- One of two halves that clamp a satellite's ring to its stage and let go when a bolt breaks.
- Datum: joint plane and axis. The half pulls away along +x.
- Two lips meet on the plane: 120 mm outer radius, each 3 mm thick at the rim, with 20° flanks down to 112 mm radius.
- M8 bolts run along x at y = ±139 mm, drawn to 3 kN. Each ends in a 16 mm cross pin, 24 mm long, at x = 31 mm. At y = +139 mm the bolt has its head, round and 11 mm in diameter from x = 36 to 45 mm.
- If only one bolt breaks, the half must swing about the other.
- The lips must be free within 12 mm of travel, where a post with a hollow of 135 mm radius stops the half.
- A pull rod screws in on the x axis with an M5 thread.
- Rails lie 12.5 mm below the plane.
- Two a year; dry, in vacuum.

Travel decides how far the V may reach. Gripping 52° either side of the middle, it clears the lips after 6.3 mm; carried to the ends of the half it would need 17 mm. Beyond 52° the V is therefore milled away.

The V is turned in a full ring, so both flanks are true to one axis, and the half is then milled out. A dry film lets the flanks slide off the lips in vacuum.

The free end of the wall is bent most where the V ends. There the bolt's line is 38 mm outside the wall: 3,000 × 38 / (24 × 13.3² / 6) = 161 MPa. 7075 carries that with a factor of about three.

The bolt holes are 13 mm for an 8 mm bolt with an 11 mm head, and the cross pins turn in reamed seats, so the half can swing: by 4.7° before the head touches its hole, where 3.7° frees the lips. At 24 mm high it runs 0.5 mm above the rails.

The part in build123d (millimetres):

```python
"""Band half."""

from functools import cache
from math import cos, hypot, radians, sin, tan
from typing import NamedTuple
from build123d import *

LIP_R = 120
LIP_RIM = 3
LIP_FLANK = 20
BAND_IN_R, BAND_GROOVE_R, BAND_OUT_R, BAND_H, BAND_GRIP = 116, 121.5, 135, 24, 52
BAND_GAP = 19
BAND_LUG = 24
BAND_BOLT_Y = 139
TRUNNION_X = BAND_GAP + BAND_LUG / 2
TRUNNION_D = 16
DOWN = (0, 0, -1)
COARSE_PITCH = {3: 0.5, 4: 0.7, 5: 0.8, 6: 1, 8: 1.25, 10: 1.5, 12: 1.75}


class Bore(NamedTuple):
    """A hole from its mouth inward. kind: drill, ream, tap, flat (flat-bottomed) or spot (a 90 degree dimple)."""
    at: tuple
    along: tuple
    d: float
    depth: float
    kind: str = "drill"
    blind: bool = False
    pitch: float = 0
    lead: float = 0  # chamfer at the mouth

    @property
    def core_depth(self):
        return self.depth + (3 * self.pitch if self.blind else 0)


def reamed(at, along, d, depth, blind=False, lead=0.3):
    return Bore(at, along, d, depth, "ream", blind, lead=lead)


def tapped(at, along, d, depth, blind=True, pitch=None):
    return Bore(at, along, d, depth, "tap", blind, pitch or COARSE_PITCH[d])


def polar(r, azimuth, *z):
    return (r * cos(radians(azimuth)), r * sin(radians(azimuth)), *z)


def outline(points, plane=Plane.XY):
    """A closed sketch through (u, v) corners; (u, v, radius) is rounded."""
    with BuildSketch(plane) as sketch:
        corners = [p[:2] for p in points]
        area = sum(a[0] * b[1] - b[0] * a[1] for a, b in zip(corners, corners[1:] + corners[:1]))
        Polygon(*(corners if area > 0 else corners[::-1]), align=None)
        for point in points:
            if len(point) == 3:
                fillet(sketch.vertices().sort_by_distance((*point[:2], 0))[0], point[2])
    return sketch.sketch


def half_section(points):
    """The (r, z) profile of a round piece, to be revolved about Z."""
    return outline(points, Plane.XZ)


def sector(r, start, end):
    """Corners of a wedge that covers a circle of radius r between two azimuths."""
    return [(0, 0), *(polar(1.5 * r, start + (end - start) * k / 4) for k in range(5))]


def cut_holes(bores):
    """Cuts the holes in the part that is being built."""
    cutters = []
    for bore in bores:
        r, core = bore.d / 2, (bore.d - bore.pitch) / 2
        if bore.kind == "spot":
            profile = [(0, 0), (r, 0), (0, r)]
        else:
            mouth = [(r + bore.lead, -0.3), (r + bore.lead, 0), (r, bore.lead)] if bore.lead else [(r, -0.3)]
            end = bore.depth + (0 if bore.blind else 0.3)
            below = [(core, end), (core, bore.core_depth), (0, bore.core_depth)] if bore.blind and bore.pitch else [(0, end)]
            profile = [(0, -0.3), *mouth, (r, end), *below]
        cutters.append(Plane(bore.at, z_dir=bore.along).location * round_cutter(tuple(profile)))
    add(cutters, mode=Mode.SUBTRACT)


@cache
def round_cutter(profile):
    return Solid.revolve(Face(Wire.make_polygon([(r, 0, z) for r, z in profile])), 360, Axis.Z)


def lip_height(r):
    """Thickness of a separation lip."""
    return LIP_RIM + (LIP_R - r) * tan(radians(LIP_FLANK))


BAND_BLANK_R = 157
BAND_PROFILE = [(BAND_IN_R, -BAND_H / 2), (BAND_BLANK_R, -BAND_H / 2), (BAND_BLANK_R, BAND_H / 2), (BAND_IN_R, BAND_H / 2), (BAND_IN_R, lip_height(BAND_IN_R)),
                (BAND_GROOVE_R, lip_height(BAND_GROOVE_R)), (BAND_GROOVE_R, -lip_height(BAND_GROOVE_R)), (BAND_IN_R, -lip_height(BAND_IN_R))]
TRUNNION_SEATS = [reamed((TRUNNION_X, side * BAND_BOLT_Y, BAND_H / 2), DOWN, TRUNNION_D, BAND_H, lead=0.5) for side in (-1, 1)]
BAND_HOLES = [
    *[Bore((BAND_GAP + BAND_LUG, side * BAND_BOLT_Y, 0), (-1, 0, 0), 13, BAND_LUG) for side in (-1, 1)],  # room for the bolt to swing
    tapped((BAND_OUT_R, 0, 0), (-1, 0, 0), 5, 8.5),
]


@cache
def make_band_half():
    """The V grips only about the middle, so that 6.3 mm of travel frees the lips. Each bolt is drawn to 3 kN between two trunnions, which keep it
    straight; if only one breaks, the halves swing open about the other."""
    with BuildPart() as band:
        revolve(half_section(BAND_PROFILE), Axis.Z)
        with BuildSketch() as plan:
            Circle(BAND_OUT_R)
            with Locations((TRUNNION_X, 0)):
                RectangleRounded(BAND_LUG, 2 * BAND_BOLT_Y + BAND_LUG, 5)
            Circle(BAND_GROOVE_R + 0.2, mode=Mode.SUBTRACT)
            with BuildSketch(mode=Mode.ADD):
                Circle(BAND_GROOVE_R + 1)
                add(outline(sector(BAND_OUT_R, -BAND_GRIP, BAND_GRIP)), mode=Mode.INTERSECT)
            split(bisect_by=Plane.YZ.offset(BAND_GAP))
            radius = lambda v: hypot(v.X, v.Y)
            fillet([v for v in plan.vertices() if min(abs(radius(v) - r) for r in (BAND_OUT_R, BAND_GROOVE_R + 0.2)) < 0.01 and v.X > BAND_GAP + 1 and abs(v.Y) > 1], 4.5)
        extrude(amount=BAND_H, both=True, mode=Mode.INTERSECT)
        cut_holes(TRUNNION_SEATS)
        cut_holes(BAND_HOLES)
    return band.part


result = make_band_half()
```
